A switchgear truck is connected by a plug that hangs from a socket above it. Pulled down, the plug must ride out on the truck. While the truck is racked in, a hook on the cabinet must hold the plug in. One part on the truck's top plate does both jobs; 300 a year.

Datum: below the plug's centre on the top plate; x right, y rearward, z up.
- Plug: 110 mm along x, 44 mm along y, 0.34 kg. Its end hangs at z 34, its edges rounded 4 mm. Two ribs, 80.4 mm apart, stand 3 mm proud of its long sides, from 10 mm above its end upward
- Hook's roller: 20 mm diameter, x 67 to 72, axis at y −12 in the test position. The hook is clear of the plug with the roller's underside at z 24, and engaged when it has sunk to z 9.2
- Hook's arm: from x 75 outward
- Top plate: 3 mm steel, ends at x 48 on the right and reaches from y −47 to 19. The part is welded to it and may overhang it
- Baffle on the cabinet: its front face at y 227, its lower edge at z 4
- The truck comes in from the front to the test position, then racks 200 mm rearward; the hook must engage within the first 30 mm

Trough and cam are one piece because both depend on the truck's position under the socket. It is laser-cut and folded from 3 mm galvanised DX51D.

The trough's walls are 20 mm high and 45 mm apart, which leaves the plug 0.5 mm on each side. They are 80 mm long, so the plug's ribs drop over their ends and hold it sideways too.

A folded part needs the 0.5 mm. Folding holds the width to about ±0.3 mm and each wall to about ±1°, which is another 0.3 mm at its top, so the tightest trough is 44.1 mm wide at its mouth and the plug still enters. With 0.2 mm on each side the mouth could be as narrow as 43.5 mm, 0.5 mm too little for the plug. The rear wall stops 1.5 mm short of the baffle when the truck is racked in.

On the right the floor runs on to an upturned edge at x 68 to 71, within the roller's width and 4 mm from the hook's arm. Its crest, at z 24, is 8 mm long and centred under the roller in the test position. There the hook is held off and the plug can be pulled.

As the truck racks in, the crest leaves the roller after 4 mm, and the roller sinks down a ramp 18 mm long. The rear ramp, which meets the roller when the truck is pushed in by hand, is 32 mm long and so less steep: 27° instead of 42°. Both start at z 8, below the sunken roller, so it always climbs and never butts against an end.

CAD program (build123d, mm):

```python
"""Plug cradle. The pulled plug rides out in it. Its end is a cam, which holds the keeper, the cabinet's hook, off in the test position only."""

from math import cos, radians, tan
from build123d import *

RIGHT = (1, 0, 0)
LEFT = (-1, 0, 0)
REAR = (0, 1, 0)
FRONT = (0, -1, 0)
UP = (0, 0, 1)
T, T_PLATE = 2, 3  # sheet and plate; bends have an inside radius of one thickness
PLATE_BEND = 2 * T_PLATE
LIP = 35
OPENING = 328
SOCKET_X, SOCKET_Y = 235, 66
PLUG = (110, 44)
TRUCK_TOP = 1480
CRADLE_LENGTH = 80
KEEPER_Y = 102
KEEPER_Z = 1514
KEEPER_ARM = 48
LEVER_THICK = 5
ROLLER_D = 20
STUDS = {"Short stud": 3, "Middle stud": 13, "Long stud": 31}  # how far each holds its lever, link or roller off
PLUG_PLAY = 0.5  # on each side of the plug; folding can take 0.45 of it at the trough's mouth


def about(middle, size):
    return middle - size / 2, middle + size / 2


def seat(way, x, y, z):
    """A place whose z axis points the given way."""
    return Plane((x, y, z), x_dir=REAR if way[0] else RIGHT, z_dir=way).location


KEEPER_AT = seat(RIGHT, OPENING - STUDS["Middle stud"] - LEVER_THICK, KEEPER_Y, KEEPER_Z)
KEEPER_ROLLER = ("Short stud", seat(LEFT, KEEPER_AT.position.X, KEEPER_Y - KEEPER_ARM, KEEPER_Z))
KEEPER_ROLLER_AT = KEEPER_ROLLER[1] * Pos(0, 0, STUDS["Short stud"])


def outline(corners, radius=0):
    with BuildSketch() as sketch:
        with BuildLine():
            Polyline(*corners, close=True)
        make_face()
        if radius:
            fillet(sketch.vertices(), radius)
    return sketch.sketch


def window(us, vs, radius=0):
    return outline([(us[0], vs[0]), (us[1], vs[0]), (us[1], vs[1]), (us[0], vs[1])], radius)


def folded(path, t=T, radius=None):
    """The section of a folded sheet. The path runs along the face that is outside at the first bend; radius: one inside radius, or a list of them."""
    radii = radius if isinstance(radius, list) else [radius or t] * len(path)
    points = [Vector(p) for p in path]
    ways = [(b - a).normalized() for a, b in zip(points, points[1:])]
    turns = [1 if a.cross(b).Z > 0 else -1 for a, b in zip(ways, ways[1:])]
    into = [Vector(-w.Y, w.X) * turns[0] for w in ways]
    with BuildSketch() as sketch:
        with BuildLine():
            for depth in (0, t):
                last = points[0] + into[0] * depth
                for k, turn in enumerate(turns):
                    a, b = ways[k : k + 2]
                    half = radians(a.get_angle(b)) / 2
                    r = radii[k] + (t - depth if turn == turns[0] else depth)
                    corner = points[k + 1] + (into[k] + into[k + 1]).normalized() * (depth / cos(half))
                    start, end = corner - a * (r * tan(half)), corner + b * (r * tan(half))
                    Line(last, start)
                    ThreePointArc(start, corner + (b - a).normalized() * (r / cos(half) - r), end)
                    last = end
                Line(last, points[-1] + into[-1] * depth)
            Line(points[0], points[0] + into[0] * t)
            Line(points[-1], points[-1] + into[-1] * t)
        make_face()
    return sketch.sketch


def prism(way, span, sketch, mode=Mode.ADD):
    """Extrudes a sketch over a span along a way. The sketch is drawn in the other two of x, y and z."""
    plane = Plane.YZ if way[0] else Plane.XZ if way[1] else Plane.XY
    extrude(Pos(Vector(way) * span[0]) * (plane * sketch), span[1] - span[0], dir=way, mode=mode)


def block(xs, ys, zs, mode=Mode.ADD):
    prism(UP, zs, window(xs, ys), mode)


def flange(edge, place, span, way, height=LIP, t=T, level=0):
    """Folds a flange toward way on the edge that faces edge; place is the coordinate of its outer face."""
    across = Vector([abs(v) for v in edge])
    along = Vector([1 - abs(a) - abs(b) for a, b in zip(edge, way)])
    plane = Plane(across * place + along * span[0] + Vector(way) * level, x_dir=edge, z_dir=Vector(edge).cross(Vector(way)))
    extrude(plane * folded([(-3 * t, 0), (0, 0), (0, height)], t), span[1] - span[0], dir=along)


half, end = PLUG[1] / 2 + PLUG_PLAY + T_PLATE, KEEPER_ROLLER_AT.position.X - 1 - SOCKET_X
crest, top, foot = about(KEEPER_Y - KEEPER_ARM - SOCKET_Y, 8), KEEPER_Z - ROLLER_D / 2 - TRUCK_TOP, PLATE_BEND + 2
trough, cam = about(0, CRADLE_LENGTH), (crest[0] - 18, crest[1] + 32)
with BuildPart() as cradle:
    block((trough[0], end - PLATE_BEND), about(0, 2 * (half - PLATE_BEND)), (0, T_PLATE))
    block((trough[1] + 4, end - PLATE_BEND), cam, (0, T_PLATE))
    for edge in (FRONT, REAR):
        flange(edge, half * edge[1], trough, UP, 20, T_PLATE)
    flange(RIGHT, end, cam, UP, foot, T_PLATE)
    prism(RIGHT, (end - T_PLATE, end), outline([(cam[0], foot), (cam[1], foot), (crest[1], top), (crest[0], top)]))

result = cradle.part
```
